- Job: surrounds the air-pressure sensor of a toy quadcopter and carries a porous cover pad over it. The sensor measures flying height, so draughts from the rotors must not reach it from the side.
- Datum: centre of the sensor, on the board's top face.
- Sensor: 2.0 × 2.5 mm, 1.0 mm high. Nothing may press on it.
- Cover pad: a flat foam piece, 6.2 × 6.7 mm, lying parallel to the board.
- Room: a switch stands 4.7 mm away on one side; the board's edge is 6.2 mm away on the other.
- Loads: only the pad's weight, a wire aerial of about 0.05 g that is soldered to the board and steadied by a dab of glue on the pad's rim, and the shocks of 1.5 m falls.
- Quantity: 200,000 a year, placed by hand.

Hand placement decides the clearances here: the window is 3.4 × 3.9 mm, which leaves 0.7 mm round the sensor for a frame set slightly askew. The thickness of 1.5 mm holds the pad 0.5 mm above the sensor.

The outline matches the pad at 6.2 × 6.7 mm. That leaves a rim 1.4 mm wide on all sides, enough for a continuous band of adhesive, and keeps 1.6 mm from the switch.

The material is closed-cell foam sheet, which lets no draught through from the side. It has adhesive on both faces, so the frame sticks to the board and holds the pad with no glue to dispense near the sensor's port. A steel-rule die cuts outline and window in one stroke, so they stay true to each other. The corners are rounded, 1 mm outside and 0.5 mm in the window.

The part in OpenSCAD (millimetres):

```openscad
// Barometer gasket. The frame round the barometer, adhesive on both faces, that carries the pad.

$fn = 96;

FOAM = [6.2, 6.7, 1.5];
FOAM_R = 1;
GASKET_T = 1.5;
GASKET_WINDOW = [3.4, 3.9];

module rounded_rectangle(size, r) {
    offset(r = r)
        square([size[0] - 2 * r, size[1] - 2 * r], center = true);
}

linear_extrude(height = GASKET_T)
    difference() {
        rounded_rectangle([FOAM[0], FOAM[1]], FOAM_R);
        rounded_rectangle(GASKET_WINDOW, FOAM_R / 2);
    }
```
